Please design the hood over a gas cylinder on a robot's shoulder. It closes against a flat backing plate, w = 0; u and v lie in the plate.

The cylinder is 110 mm thick and 440 mm long. It pivots at u = 62, v = −378, its centreline at w = 214, and swings about 30° while its rod leaves toward +v. There the arm's cover turns with a 283 mm radius about u = 426, v = 299. That cover's outer face is at w = 336, and the hood should finish flush with it.

Two posts with M6 threads end at w = 311, at (201, −394) and (428, −133). Three M6 lugs stand on the plate, axes at w = 10, faces at (−103, −364), (−92, −205) and (−16, −45), facing 191°, 161° and 154°. Two cables, 20 and 10 mm, leave through the crown at (299, −273), and must stay plugged in when the hood comes off. Ten a year, indoors, wiped daily.

A deep hood at this volume is a thermoforming job, in ABS with a 4 mm wall. Before the arm's side is cut off, the tub has about 1.08 m² of skin over an outline of 0.36 m², so the sheet thins to a third on average: it must start about 12 mm thick. A 4 mm sheet would leave only 1.3 mm. The sides lean in by 12 mm over the 336 mm depth, about 2°, so it releases from the tool. The crown has a large rounded edge.

The side toward the arm is cut off flat at v = 0. That plane is 299 mm from the arm's axis, so the turning cover passes with 16 mm to spare, and the rod has a free way out.

Two 20 mm holes in the crown take recessed cups, which reach down 25 mm to the posts. Three 6.6 mm holes near the rim meet the lugs and stop the long edge from gaping. The cables pass a 50 mm hole for a split grommet. A 22 mm slot runs from it to the open edge, so the hood lifts away over the 20 mm cable without unplugging anything.

The part in CadQuery (millimetres):

```python
"""Balancer cover. The finished part's X, Y and Z are u, v and w.

The outline, posts and cable port are given in the robot shoulder's own axes; BALANCER_COVER converts them.
"""

import math
import cadquery as cq

WALL = 4
RIM = 0.1  # a formed rim is trimmed so far short of its seam
ROOM_PAST = 12  # how far the room in a shell runs past its rim
SHOULDER_SPLIT = -60
BALANCER_COVER_OUTLINE = [(-325, 290, 90), (-105, 225, 312), (90, 5, 150), (420, 300, 80)]
BALANCER_COVER_DEPTH, BALANCER_COVER_MOUTH, BALANCER_COVER_ANGLE = 336, (-5, -125), 49
BALANCER_COVER_INSET, BALANCER_COVER_BLEND = 12, 50
RIM_SCREWS = [(218, 0), (248, 0), (255, 140)]  # round the cover's large arc, and on along its tangent
RIM_LUG, RIM_LUG_GAP, HARNESS_SLOT = (20, 20, 20), 0.9, 22
HARNESS_PORT = 50
HARNESS_PORT_AT = (-15, 280)
CUP_HOLE = 20
BALANCER_POSTS = [(-170, 285), (175, 285)]
CLEAR = {3: 3.4, 4: 4.5, 5: 5.5, 6: 6.6, 8: 9, 10: 11, 12: 13.5, 16: 17.5, 20: 22}
FLIP = cq.Location((0, 0, 0), (1, 0, 0), 180)
BALANCER_COVER = cq.Location((*BALANCER_COVER_MOUTH, SHOULDER_SPLIT - WALL), (0, 0, 1), BALANCER_COVER_ANGLE) * FLIP


def in_cover(x, y):
    return (BALANCER_COVER.inverse * cq.Location((x, y, 0))).toTuple()[0][:2]


def inset(circles, by):
    return [(x, y, r - by) for x, y, r in circles]


def belt_points(circles):
    """Start, middle and end of each arc of a belt laid anticlockwise round circles."""
    leave = [
        math.atan2(y1 - y0, x1 - x0) - math.acos((r0 - r1) / math.hypot(x1 - x0, y1 - y0))
        for (x0, y0, r0), (x1, y1, r1) in zip(circles, circles[1:] + circles[:1])
    ]
    arcs = []
    for (x, y, r), a, b in zip(circles, leave[-1:] + leave[:-1], leave):
        sweep = (b - a) % math.tau
        arcs.append([(x + r * math.cos(t), y + r * math.sin(t)) for t in (a, a + sweep / 2, a + sweep)])
    return arcs


def belt_wire(circles, z):
    arcs = belt_points(circles)
    belt = cq.Workplane("XY", origin=(0, 0, z)).moveTo(*arcs[0][0]).threePointArc(*arcs[0][1:])
    for start, middle, end in arcs[1:]:
        belt = belt.lineTo(*start).threePointArc(middle, end)
    return belt.close().val()


def balancer_cover_body(wall=0):
    """A drafted body along Z, blended into its top. With wall: the room inside it."""
    circles = [(*in_cover(x, y), r) for x, y, r in BALANCER_COVER_OUTLINE[::-1]]
    draft = math.atan(BALANCER_COVER_INSET / BALANCER_COVER_DEPTH)
    turn = math.pi / 2 - draft
    radius = BALANCER_COVER_BLEND / math.tan(turn / 2)

    foot = -ROOM_PAST if wall else 0
    rim = belt_wire(inset(circles, wall / math.cos(draft) + foot * math.tan(draft)), foot)
    blend = []
    for t in (0, 0.25, 0.5, 0.75, 1):
        angle = draft + t * turn
        by = BALANCER_COVER_INSET + BALANCER_COVER_BLEND - (radius - wall) * math.cos(angle)
        z = BALANCER_COVER_DEPTH - radius + (radius - wall) * math.sin(angle)
        blend.append(belt_wire(inset(circles, by), z))

    sides = cq.Workplane(obj=cq.Solid.makeLoft([rim, blend[0]], True)).faces("not >Z").vals()
    crown = cq.Workplane(obj=cq.Solid.makeLoft(blend)).faces("not <Z").vals()
    return cq.Workplane(obj=cq.Solid.makeSolid(cq.Shell.makeShell(sides + crown)).fix())


FAR = 4000

*BALANCER_CUPS, BALANCER_PORT = [in_cover(*spot) for spot in (*BALANCER_POSTS, HARNESS_PORT_AT)]
RIM_SEATS = [
    BALANCER_COVER.inverse
    * cq.Location((*BALANCER_COVER_OUTLINE[1][:2], SHOULDER_SPLIT - WALL - RIM_LUG[1] / 2), (0, 0, 1), angle)
    * cq.Location((BALANCER_COVER_OUTLINE[1][2] - 0.2 * RIM_LUG_GAP, along, 0))
    for angle, along in RIM_SCREWS
]

# half of the hollow body, above the trimmed rim
shell = (
    balancer_cover_body()
    .cut(balancer_cover_body(WALL))
    .intersect(cq.Workplane("XY").box(2 * FAR, FAR, FAR, centered=(True, False, False)).translate((0, -FAR, RIM)))
)

# the cover comes off without unplugging the harness
harness_way = (
    cq.Workplane("XY", origin=(0, 0, BALANCER_COVER_DEPTH - 2 * WALL))
    .center(BALANCER_PORT[0], (BALANCER_PORT[1] + HARNESS_SLOT) / 2)
    .slot2D(HARNESS_SLOT - BALANCER_PORT[1] + HARNESS_SLOT, HARNESS_SLOT, 90)
    .extrude(4 * WALL)
)
shell = shell.cut(harness_way)

top = cq.Workplane("XY", origin=(0, 0, BALANCER_COVER_DEPTH))
shell = shell.cut(top.pushPoints(BALANCER_CUPS).circle(CUP_HOLE / 2).extrude(-WALL))
shell = shell.cut(top.pushPoints([BALANCER_PORT]).circle(HARNESS_PORT / 2).extrude(-WALL))

rim_hole = cq.Workplane("YZ", origin=(1, 0, 0)).circle(CLEAR[6] / 2).extrude(-(WALL + 2)).val()
for seat in RIM_SEATS:
    shell = shell.cut(cq.Workplane(obj=rim_hole.moved(seat)))

result = shell
```
